Design the turning body of a 50 kg robot arm, which stands on the vertical axis's reducer and carries the shoulder. Datum: the vertical axis and the body's underside. Below, the reducer has a Ø280 pilot and sixteen M12 on Ø312. The shoulder axis is level, 150 mm forward and 297 up. On it sit a reducer (pilot Ø276, flange Ø326, sixteen M12 on Ø306), seated 10 mm to the arm's side, and facing away from it a motor (pilot Ø114.3, four M12 on Ø200), seated 82 mm to the other side. A like motor stands upright 132 mm up, 155 mm from the vertical axis, 57° round from the rear on the side away from the arm. It drives a Ø245 gear whose Ø100 bearing seats 80 mm up. A Ø44 harness rises on the axis in a fixed Ø70 tube and must get out; the body holds the tube's Ø90 lip seal and the harness's Ø80 boot. The arm swings from 155° forward of upright to 95° back. Its Ø50 buffers, 195 mm from the shoulder axis and 73 mm to the arm's side, need stops 1° beyond each end. Three brackets are screwed on: a harness ledge (two M6, 184 mm to the arm's side, 26 up), a harness guard (two M6, beside the harness's way out) and a zero pointer (two M5, 194 mm to the rear, 18 up). Peak torques are 9,000 N·m at the shoulder and 5,000 N·m below. Gears run in grease; 300 a year.

Two gear rooms, two motor seats and two crossed axes have to stay in line under 9,000 N·m, so I make one ductile iron casting. Sand cores form the rooms, and there are no welded seams to leak grease. Its seats are machined from four sides, with 3 mm of stock.

The shoulder housing is Ø352, round the Ø326 flange. Each of its sixteen screws sees 9,000 / (16 × 0.153) = 3.7 kN, which clamping friction carries. The shoulder motor's pilot is bored through the wall in the same set-up as the reducer's seat, so a sun gear on the motor's shaft runs true.

The pedestal and the upright motor's platform cover half of the lower screw circle. Eight screws therefore go in from above and eight from below. A window about 100 mm wide in the rear web lets the harness out above the gear room.

The lifting pad on the shoulder's crown has an M10 thread, 18 mm deep, for a lifting eye; a blank pad would leave nothing to hook 80 kg of iron to. Its top is milled flat over its full width of 28 mm, so the eye's 25 mm collar bears all round. Such an eye is rated for 230 kg in a straight pull and 170 kg in a slanting one: it may carry this casting, but not the whole arm. The pad lies 121 mm to the side of the centre of mass, so the casting hangs nearly 20° out of plumb, and the eye's ring must stand in line with that pull.

CAD program (build123d, mm):

```python
"""Column. z = 0 is the seat of the robot's base, 268 below the column's underside. Forward is -x, and the arm is on the -y side. A1 is the vertical axis, A2 the shoulder's."""

import math
from collections import namedtuple
from functools import cache
from build123d import *

A2_OUT, A2_UP = 150, 565  # shoulder, from the A1 axis and the base's seat
A2_RANGE = (-155, 95)
OVERRUN = 1  # degrees beyond the range at which the arm's buffers meet their stops
STOCK = 3  # on the machined faces of castings
FACE_MILL_R = 31.5  # corners of seats that lie beside a high wall
LEAD = 0.5  # lead-in chamfer
BORING_HEAD, MILL_PLAY = 100, 0.02  # wider bores are milled round, to the middle of H7
ZERO_HOLE, ZERO_DEPTH = 4, 7  # two such holes lie in one plane when an axis is at zero, and take the pins of its gauge
Buffer = namedtuple("Buffer", "d h m stud")
LARGE_BUFFER = Buffer(50, 20, 10, 18)
PITCH = {3: 0.5, 4: 0.7, 5: 0.8, 6: 1, 8: 1.25, 10: 1.5, 12: 1.75, 16: 2, 20: 2.5}
TAP_DRILL = {3: 2.5, 4: 3.3, 5: 4.2, 6: 5, 8: 6.8, 10: 8.5, 12: 10.2, 16: 14}
COUNTERBORE = {4: 8, 5: 10, 6: 11, 8: 15, 12: 20}


def around(r, angles):
    return [(r * math.cos(math.radians(a)), r * math.sin(math.radians(a))) for a in angles]


def ring(r, count, start=0):
    return around(r, [start + 360 * k / count for k in range(count)])


def clusters(r, middles, steps):
    return around(r, [middle + step for middle in middles for step in steps])


def corners(x, y):
    return [(x, y), (-x, y), (-x, -y), (x, -y)]


def oblong(x0, x1, y0, y1):
    return [(x0, y0), (x1, y0), (x1, y1), (x0, y1)]


def flipped(points):
    return [(x, -y) for x, y in points]


BOX_H = 133
A1_SEAT = 160
POST_AT = (64, -236)
POST_H = 108
ZERO_SCREWS = [(12, -8), (12, 8)]
COLUMN_Z = 268
A1_RING_R = 156
A1_FROM_TOP = around(A1_RING_R, [-135, -112.5, -90, -67.5, -45, -22.5, 112.5, 135])
A1_FROM_BELOW = around(A1_RING_R, [-157.5, 180, 157.5, 0, 22.5, 45, 67.5, 90])
A1_TOP_SEAT = 300
FOOT_HOLE = 14.5
FOOT_R, FOOT_TOP, DOME_R, DOME_TOP = 182, 318, 130, 372
GEAR_ROOM_R, GEAR_ROOM_TOP = 128, 350
BOOT_D = 80
BOOT_Z = 369
A1_MODULE, A1_TEETH, A1_PINION_TEETH, A1_GEAR_Z, A1_GEAR_W = 2.5, 96, 28, 322, 24
A1_MOTOR_ANGLE, A1_MOTOR_Z = 57, 400
A1_MOTOR_AT = around(A1_MODULE * (A1_TEETH + A1_PINION_TEETH) / 2, [A1_MOTOR_ANGLE])[0]
LEDGE_Y = -184
LEDGE_Z = 322
LEDGE_SCREWS = [-20, 20]
POINTER_X = 194
POINTER_Y = POST_AT[0]
POINTER_Z = BOX_H + POST_H + 2
POINTER_H = 55
WEB_Y, GUARD_AT, GUARD_TURN, GUARD_SCREWS = -22, (76, 424), -61, [(-12, 0), (12, 0)]
SHOULDER_R, SHOULDER_FACE, SHOULDER_BACK, A2_SEAT, A2_MOTOR_Y = 176, -36, 62, -10, 82
A2_PLUG_Y, A2_PLUGS = 74, [(0, -122), (0, 122)]  # fill and drain
LUG_R, LUG_Y, LUG_W = 195, -73, 44
A2_ZERO = 180
A2_CLUSTERS = (30, 150, 270)
A2_SMALL = clusters(111, A2_CLUSTERS, (-32.5, -19.5, -6.5, 6.5, 19.5, 32.5))
A2_LARGE = clusters(86, A2_CLUSTERS, (-10, 10))
Key = namedtuple("Key", "w h length sunk hub square", defaults=[False])  # DIN 6885: depth in the shaft and in the hub; form B has square ends
Plug = namedtuple("Plug", "thread pitch body length")
M40 = Plug(40, 1.5, 46, 96)
Motor = namedtuple("Motor", "frame length flange pilot circle screw shaft reach key cap gap stator torque rpm top brake kg plug")  # gap: the rotor's diameter
LARGE_MOTOR = Motor(176, 264, 18, 114.3, 200, 12, 35, 79, Key(10, 8, 56, 5, 3.3), 132, 92, 140, 35, 1500, 3000, 44, 24, M40)
MOTOR_SPIGOT = 5
Reducer = namedtuple("Reducer", "pilot pilot_l flange flange_t body body_l hub face screw holes taps ratio oring rated kg")
A1_REDUCER = Reducer(280, 10, 332, 28, 280, 100, 240, COLUMN_Z - A1_SEAT, 12, ring(A1_RING_R, 16), [(ring(95, 12, 15), 16, 28)], 35, (284, 3), 2000, 48)
A2_REDUCER = Reducer(276, 28, 326, 26, 284, 92, 250, 102, 12, ring(153, 16, 11.25), [(A2_SMALL, 10, 22), (A2_LARGE, 16, 28)], 156, (278, 3), 3700, 45)
MOTOR_CORD = 1.5
GROOVE_DEPTH, GROOVE_WIDTH = 0.78, 1.35


def top(z, x=0, y=0):
    return Plane((x, y, z), (1, 0, 0), (0, 0, 1))


def under(z, x=0, y=0):
    return Plane((x, y, z), (1, 0, 0), (0, 0, -1))


def near(y, x=0, z=0):
    return Plane((x, y, z), (1, 0, 0), (0, -1, 0))


def far(y, x=0, z=0):
    return Plane((x, y, z), (1, 0, 0), (0, 1, 0))


def rear(x, y=0, z=0):
    return Plane((x, y, z), (0, 1, 0), (1, 0, 0))


def flank(radius, angle, y, way, x=0, z=0):
    """A face that lies along a radius about a y axis, and looks round it one way or the other."""
    c, s = math.cos(math.radians(angle)), math.sin(math.radians(angle))
    return Plane((x + radius * c, y, z + radius * s), (c, 0, s), (-way * s, 0, way * c))


def radial(at, radius, angle):
    """A face that looks outward from the normal of another."""
    x, y = around(1, [angle])[0]
    out = at.x_dir * x + at.y_dir * y
    return Plane(at.origin + out * radius, at.z_dir, out)


Feature = namedtuple("Feature", "kind name at size")
FEATURES = []


def listed(kind, name, at, **size):
    FEATURES.append(Feature(kind, name, at, size))


def chamfered(profile):
    """A profile's points; a third number breaks that corner by so much."""
    points = []
    for before, corner, after in zip([profile[-1], *profile], profile, [*profile[1:], profile[0]]):
        ends = [(Vector(*other[:2]) - Vector(*corner[:2])).normalized() * corner[2] for other in (before, after)] if len(corner) > 2 else [Vector()]
        points += [(corner[0] + end.X, corner[1] + end.Y) for end in ends]
    return points


def outline(points, radius=0):
    """A polygon with round corners; a third number gives a corner a radius of its own."""
    with BuildSketch() as shape:
        with BuildLine():
            Polyline(*[p[:2] for p in points], close=True)
        make_face()
        for p in points:
            if r := p[2] if len(p) > 2 else radius:
                fillet(shape.vertices().sort_by_distance((*p[:2], 0))[0], r)
    return shape.sketch


def revolved(profile, at=Plane.XY, mode=Mode.ADD, cast=False):
    """Revolves (radius, height) about the normal of a face. A third number chamfers a corner, or rounds a cast one."""
    section = at.location * Plane.XZ.location * outline(profile if cast else chamfered(profile))
    return revolve(section, Axis(at.origin, at.z_dir), mode=mode)


def raised(at, shape, height, radius=0, mode=Mode.ADD):
    """Extrudes a sketch, or a polygon's points, from a face."""
    sketch = outline(shape, radius) if isinstance(shape, list) else shape
    return extrude(at.location * sketch, height, dir=at.z_dir, mode=mode)


def padded(at, points, height, radius, edge):
    """A cast pad, rib or wall, whose edges are round."""
    solid = raised(at, points, height, radius, Mode.PRIVATE).solid()
    add(solid.fillet(edge, solid.edges().filter_by(at)))


def blend(radius):
    """Fills the seam that the last feature has left."""
    fillet(edges(Select.NEW), radius)


def rod(at, d, z0, z1, points=((0, 0),), mode=Mode.ADD):
    add([Solid.make_cylinder(d / 2, z1 - z0, Plane(at.from_local_coords((x, y, z0)), at.x_dir, at.z_dir)) for x, y in points], mode=mode)


def sunk(at, points, profile):
    """Cuts one round shape at each point of a face."""
    tool = Solid.revolve(Face(Wire.make_polygon([(r, 0, z) for r, z in profile])), 360, Axis.Z)
    add([tool.moved(at.location * Pos(*point)) for point in points], mode=Mode.SUBTRACT)


def cored(core):
    """The rooms of a casting, with the prints by which their cores lie in the mould."""
    listed("core", "", Plane.XY, shape=core.part)


def faced(name, at, d, above=2 * STOCK, walled=False):
    listed("round", name, at, d=d, depth=0, above=above, lead=0, fit=False, walled=walled)
    rod(at, d, 0, above, mode=Mode.SUBTRACT)


def bored(name, at, d, depth, lead=LEAD, fit=False):
    listed("round", name, at, d=d, depth=depth, above=0, lead=lead, fit=fit or bool(lead))
    mouth = [(d / 2, -lead), (d / 2 + lead, 0), (0, 0)] if lead else [(d / 2, 0), (0, 0)]
    sunk(at, [(0, 0)], [(0, -depth), (d / 2, -depth), *mouth])


def milled(name, at, points, radius=10, above=2 * STOCK):
    """Clears a polygon down to a face."""
    shape = outline(points, radius)
    listed("pocket", name, at, points=points, shape=shape, above=above, radius=radius)
    raised(at, shape, above, mode=Mode.SUBTRACT)


def drilled(name, at, points, d, depth, counterbore=None, above=0.0):
    """Through holes; the counterbore is (diameter, depth)."""
    wide, deep = counterbore or (d, 0)
    if counterbore:
        listed("spot", name, at.offset(-deep), points=points, d=wide, above=deep + above)
    listed("hole", name, at.offset(-deep), points=points, d=d, depth=depth - deep)
    mouth = [(d / 2, -deep), (wide / 2, -deep)] if counterbore else []
    sunk(at, points, [(0, -depth - 1), (d / 2, -depth - 1), *mouth, (wide / 2, above + 0.5), (0, above + 0.5)])


def tapped(name, at, points, m, depth, through=0, pitch=None):
    """Threads of a depth; the tap drill goes three pitches further, or through."""
    core = m - pitch if pitch else TAP_DRILL[m]
    pitch = pitch or PITCH[m]
    reach = through + 1 if through else depth + 3 * pitch
    listed("thread", name, at, points=points, m=m, pitch=pitch, core=core, depth=depth, reach=reach, through=through)
    end = [(0, -reach), (m / 2, -reach)] if depth == through else [(0, -reach - 0.3 * core), (core / 2, -reach), (core / 2, -depth), (m / 2, -depth)]
    sunk(at, points, [*end, (m / 2, 0.5), (0, 0.5)])


def zero_hole(name, at):
    """Drilled and reamed in the piece's jig."""
    listed("gauge", f"{name} zero gauge", at, points=[(0, 0)], d=ZERO_HOLE, depth=ZERO_DEPTH - 1)
    sunk(at, [(0, 0)], [(0, -ZERO_DEPTH - 0.3 * ZERO_HOLE), (ZERO_HOLE / 2, -ZERO_DEPTH), (ZERO_HOLE / 2, 0.5), (0, 0.5)])


def piloted(name, at, d, depth, lead=LEAD):
    """The bore for the pilot of a bought unit."""
    bored(name, at, d + MILL_PLAY * (d > BORING_HEAD), depth, lead, fit=True)


def motor_seat(name, at, motor, lead=0.3, wall=0):
    """The bore for a motor's pilot, with an O-ring round it. Where the shaft carries a sun gear, it is cut through the wall in the set-up of the reducer's seat."""
    bored(f"O-ring of the {name}", at, round(motor.pilot + 2 * GROOVE_WIDTH * MOTOR_CORD, 1), GROOVE_DEPTH * MOTOR_CORD, 0)
    mouth = at.offset(-GROOVE_DEPTH * MOTOR_CORD)
    if wall:
        piloted(f"pilot of the {name}", Plane(at.offset(-wall).origin, at.x_dir, -at.z_dir), motor.pilot, wall + STOCK + 1, 0)
    piloted(f"pilot of the {name}", mouth, motor.pilot, MOTOR_SPIGOT, lead)


def grease_ports(ports, m=10):
    """Each is a face, and the wall behind it."""
    for at, wall in ports:
        tapped("grease port", at, [(0, 0)], m, min(wall, 12), wall, pitch=1)


def motor_holes(motor):
    return ring(motor.circle / 2, 4, 45)


def moved(points, by):
    return [(x + by[0], y + by[1]) for x, y in points]


COLUMN_PLUG = top(A2_UP + SHOULDER_R + 8, -129, -2)
COLUMN_PORTS = [(radial(top(290), FOOT_R - 0.6, 101.25), 48), (far(A1_MOTOR_AT[1] + 89, A1_MOTOR_AT[0], A1_MOTOR_Z - 15), 41),
                *((far(A2_PLUG_Y, x - A2_OUT, A2_UP - z), 36) for x, z in A2_PLUGS)]
STOP_FACES2 = [flank(LUG_R, 90 - end - way * OVERRUN, LUG_Y, way, -A2_OUT, A2_UP).offset(-LUG_W / 2 - LARGE_BUFFER.h) for end, way in zip(A2_RANGE, (-1, 1))]
GUARD_FACE = near(WEB_Y, *GUARD_AT).rotated((0, -GUARD_TURN, 0))


@cache
def column_casting():
    with BuildPart() as part:
        shoulder, low = far(0, -A2_OUT, A2_UP), COLUMN_Z - STOCK
        # Dished foot
        revolved([(0, low), (FOOT_R, low), (FOOT_R - 1, FOOT_TOP + 1.5, 18), (DOME_R + 1, DOME_TOP + 1, 40), (0, DOME_TOP + 4)], cast=True)
        # Shoulder housing on its pedestal
        toe, heel = (-174, 283), moved(around(SHOULDER_R - 0.2, [213.6]), (-A2_OUT, A2_UP))[0]
        with BuildSketch(mode=Mode.PRIVATE) as side:
            with Locations((-A2_OUT, A2_UP)):
                Circle(SHOULDER_R)
            add(outline([heel, toe, (-60, 300), (-60, A2_UP)]))
        raised(near(SHOULDER_BACK), side.sketch, SHOULDER_BACK + 26)
        revolved([(0, SHOULDER_FACE - STOCK), (SHOULDER_R - 7, SHOULDER_FACE - STOCK), (SHOULDER_R, -26), (0, -26)], shoulder)
        revolved([(0, SHOULDER_BACK), (SHOULDER_R, SHOULDER_BACK), (SHOULDER_R - 7, SHOULDER_BACK + 6, 12), (110, SHOULDER_BACK + 12, 60), (0, SHOULDER_BACK + 12)], shoulder, cast=True)
        rod(shoulder, 24, SHOULDER_BACK, A2_PLUG_Y, A2_PLUGS)
        raised(shoulder.offset(SHOULDER_BACK), corners(91, 91), A2_MOTOR_Y + STOCK - SHOULDER_BACK, 14)
        blend(8)
        # The front wall spreads toward the foot
        slope = Vector(toe[0] - heel[0], 0, toe[1] - heel[1])
        wall = Plane((heel[0], 0, heel[1]), slope, slope.cross(Vector(0, 1, 0)))
        padded(wall, [(0, -25), (70, -39, 60), (slope.length, -45), (slope.length, 45), (170, 112), (10, 61)], 15, 6, 4)
        # Rear web with its rim, and the window of the harness
        edge = [(10, 625), (29, 583), (61, 516), (119, 476), (140, 434), (170, 322)]
        padded(near(2), [(-70, 625), *edge, (-70, 322)], 2 - WEB_Y, 6, 4)
        blend(3)
        padded(near(4), [*edge[1:], (150, 322), (122, 428), (106, 462), (46, 503), (14, 570)], 50, 6, 4)
        # Platform of the A1 motor
        mx, my = A1_MOTOR_AT
        platform = [(COLUMN_Z + 22, 0.8, 50, 45), (A1_MOTOR_Z - 75, 1, 62, 50), (A1_MOTOR_Z - 30, 1, 89, 18), (A1_MOTOR_Z + STOCK, 1, 89, 18)]
        loft([top(z, mx * out, my * out).location * outline(corners(half, half), r) for z, out, half, r in platform], ruled=True)
        raised(top(A1_MOTOR_Z + STOCK, mx, my), corners(94, 94), 400, 10, Mode.SUBTRACT)
        raised(near(30), [(-56, DOME_TOP + 6), (50, DOME_TOP + 6), (50, 420), (4, 460), (-20, 425)], 70, 12, Mode.SUBTRACT)
        # Stop blocks, lifting pad, and the pads of the plug and the brackets
        for stop, deep in zip(STOP_FACES2, (58, 40)):
            side = stop.y_dir.Y
            loft([stop.offset(-back).location * outline(oblong(-27, 25, *sorted((side * -out, side * 58))), 4) for back, out in ((0, 25), (10, 25), (deep, 0))], ruled=True)
        crown = A2_UP + SHOULDER_R
        padded(top(crown - 20), oblong(-205, -150, -24, 4), 38, 8, 3)
        blend(5)
        padded(top(crown - 20), oblong(-146, -112, -25, 12), 28, 4, 2)
        raised(near(LEDGE_Y + 14), oblong(-34, 34, COLUMN_Z + 8, FOOT_TOP - 4), 14 + STOCK, 4)
        raised(near(POINTER_Y + 18), [(140, COLUMN_Z + 4), (POINTER_X + STOCK, COLUMN_Z + 4), (POINTER_X + STOCK, FOOT_TOP - 12), (140, FOOT_TOP + 12)], 36, 2)
        # Gear rooms
        with BuildPart(mode=Mode.SUBTRACT) as core:
            revolved([(0, low - 20), (A1_REDUCER.pilot / 2 - STOCK, low - 20), (A1_REDUCER.pilot / 2 - STOCK, low - 1), (GEAR_ROOM_R + 6, FOOT_TOP, 20),
                      (GEAR_ROOM_R - 2, GEAR_ROOM_TOP - 1, 3), (70, GEAR_ROOM_TOP + 8, 4), (62, GEAR_ROOM_TOP - 5), (33, GEAR_ROOM_TOP - 5), (33, 390), (0, 390)], cast=True)
            revolved([(0, 312), (44, 312, 8), (52, A1_MOTOR_Z + 5), (52, A1_MOTOR_Z + 20), (0, A1_MOTOR_Z + 20)], top(0, mx, my), cast=True)
            revolved([(0, -56), (A2_REDUCER.flange / 2 - 2, -56), (A2_REDUCER.flange / 2 - 2, A2_SEAT - STOCK, 3), (135, A2_SEAT - STOCK),
                      (135, 28, 12), (112, 54, 12), (52, 62, 4), (52, 102), (0, 102)], shoulder, cast=True)
            raised(near(48), [(-244, 500), (-244, 440), (-184, 350), (-140, 386), (-80, 394), (-80, 500)], 24, 10)
        cored(core)
    return part.part


with BuildPart() as part:
    add(column_casting())
    below, motor = under(COLUMN_Z), top(A1_MOTOR_Z, *A1_MOTOR_AT)
    faced("underside", below, 2 * FOOT_R + 8)
    piloted("pilot of the A1 reducer", below, A1_REDUCER.pilot, A1_REDUCER.pilot_l + 2)
    bearing = A1_GEAR_Z + A1_GEAR_W + 2
    faced("bearing boss", under(bearing), 134, 8)
    bored("seat of the centre gear's bearing", under(bearing), 100, 10)
    bored("seat of the lip seal", under(bearing + 10), 90, BOOT_Z - bearing - 10)
    bored("seat of the harness boot", under(BOOT_Z), BOOT_D, 10)
    tapped("screws from below", below, flipped(A1_FROM_BELOW), 12, 25)
    milled("seat of the A1 motor", motor, oblong(-93, 160, -93, 93), FACE_MILL_R)
    motor_seat("A1 motor", motor, LARGE_MOTOR)
    tapped("A1 motor screws", motor, motor_holes(LARGE_MOTOR), 12, 20)
    drilled("screws from above", top(A1_TOP_SEAT), A1_FROM_TOP, FOOT_HOLE, A1_TOP_SEAT - COLUMN_Z, (COUNTERBORE[12], 0), 66)
    tapped("spare port, blind", COLUMN_PLUG, [(0, 0)], 10, 10, pitch=1)
    eye = top(A2_UP + SHOULDER_R + 14, -177.5, -10)  # below the pad's round edge, so that the eye's collar bears all round
    milled("seat of the lifting eye", eye, corners(34, 20))
    tapped("lifting eye, for this casting alone", eye, [(0, 0)], 10, 18)
    face = near(SHOULDER_FACE, -A2_OUT, A2_UP)
    seat = near(A2_SEAT, -A2_OUT, A2_UP)
    faced("shoulder", face, 2 * SHOULDER_R - 8, 12)
    bored("room of the A2 reducer's flange", face, A2_REDUCER.flange + 2, A2_SEAT - SHOULDER_FACE, 0)
    piloted("pilot of the A2 reducer", seat, A2_REDUCER.pilot, A2_REDUCER.pilot_l + 2)
    tapped("A2 reducer screws", seat, A2_REDUCER.holes, 12, 22)
    milled("pad of the harness ledge", under(FOOT_TOP), oblong(-56, 56, -LEDGE_Y, 20 - LEDGE_Y), 9.5, FOOT_TOP - COLUMN_Z)
    tapped("ledge screws", near(LEDGE_Y), [(x, LEDGE_Z - 28) for x in LEDGE_SCREWS], 6, 12)
    back = far(A2_MOTOR_Y, -A2_OUT, A2_UP)
    milled("face of the A2 motor", back, corners(104, 104))
    motor_seat("A2 motor", back, LARGE_MOTOR, wall=24)
    tapped("A2 motor screws", back, motor_holes(LARGE_MOTOR), 12, 20, 30)
    grease_ports(COLUMN_PORTS)
    milled("pad of the zero pointer", under(FOOT_TOP), oblong(POINTER_X, POINTER_X + 20, -POINTER_Y - 40, -POINTER_Y + 40), 9.5, FOOT_TOP - COLUMN_Z)
    tapped("pointer screws", rear(POINTER_X, POINTER_Y), [(y, POINTER_Z + POINTER_H - x) for x, y in ZERO_SCREWS], 5, 10)
    tapped("guard screws", GUARD_FACE, GUARD_SCREWS, 6, 12)
    zero_hole("A2", radial(near(-14, -A2_OUT, A2_UP), SHOULDER_R, A2_ZERO))

result = part.part
```
